A 22 kg battery, 196 mm long, 168 mm wide and with bottom edges rounded to 4 mm, drops from above into a driverless truck and needs a seat that keeps it from sliding sideways; other parts hold it lengthways and down. From the battery's centre, with x along its length, the steel plate below has M5 threads at (−61, 53) and (59, 53), and the end of an M12 screw stands 2.1 mm out of it at (−23, −12). Upright walls stand 93 mm away on the +y side and 104 mm away on the other, and at −x one stands 100 mm away. Yearly need: 200.

A shallow channel, open at both ends, guides the battery on its long sides. It is S235 sheet, laser-cut with two lips bent up, and zinc plated.

The screw end sets the thickness. The battery must lie flat above it, so the floor is 3.4 mm thick with a 16 mm hole round the screw, which leaves 1.3 mm over it. The same floor takes the countersinks of the two M5 screws, 2.9 mm deep, so no head touches the battery.

The lips stand 170 mm apart inside, 1 mm off the battery on each side, and 28 mm high, enough to catch it as it comes down. Their inside bend radius is 3.4 mm, smaller than the battery's rounded edge, so the battery sits on the floor and not in the bends. The tray is 188 mm long, a little shorter than the battery, and clears the wall at its end by 6 mm.

The part in FreeCAD (millimetres):

```python
"""Battery tray. x and y are the truck's, with the battery's centre at x = 291, y = -328; z is measured up from the tray's underside."""

import FreeCAD as App
import Part
from FreeCAD import Vector

T3H = 3.42
CLEAR = {3: 3.4, 4: 4.5, 5: 5.5, 6: 6.6, 8: 9, 10: 11, 12: 13.5}  # clearance holes
SUNK_HEAD = 2.24  # ISO 10642, in diameters
CASTOR_X = 340
CASTOR_Y = 340
GUIDES = [(-72, 0), (72, 0)]
BATTERY, BATTERY_AT = (196, 168, 350), (291, -328)
TRAY_SCREWS = [(230, -275), (350, -275)]
TRAY_LIP = 28


def barrel(d, z0, z1, at):
    return Part.makeCylinder(d / 2, z1 - z0, Vector(at[0], at[1], z0))


def trough(length, width, z0, z1, r):
    """A block centred on the battery, with its two long bottom edges rounded to radius r."""
    x, y = BATTERY_AT
    block = Part.makeBox(length, width, z1 - z0, Vector(x - length / 2, y - width / 2, z0))
    edges = [e for e in block.Edges
             if abs(e.CenterOfMass.z - z0) < 1e-4 and abs(e.CenterOfMass.x - x) < 1e-4]
    return block.makeFillet(r, edges)


def make_battery_tray():
    length = BATTERY[0] - 8
    inside = BATTERY[1] + 2
    tray = trough(length, inside + 2 * T3H, 0, TRAY_LIP, 2 * T3H)
    tray = tray.cut(trough(length + 2, inside, T3H, TRAY_LIP + 1, T3H))

    guide = (CASTOR_X + GUIDES[0][0], -CASTOR_Y + GUIDES[0][1])
    tray = tray.cut(barrel(16, -1, T3H + 1, guide))

    hole, head = CLEAR[5] / 2, SUNK_HEAD * 5 / 2
    sink = head - hole  # 90 degree countersink
    for x, y in TRAY_SCREWS:
        tray = tray.cut(barrel(CLEAR[5], -1, T3H, (x, y)))
        tray = tray.cut(Part.makeCone(hole, head, sink, Vector(x, y, T3H - sink)))
    return tray.removeSplitter()


result = make_battery_tray()
Part.show(result)
```
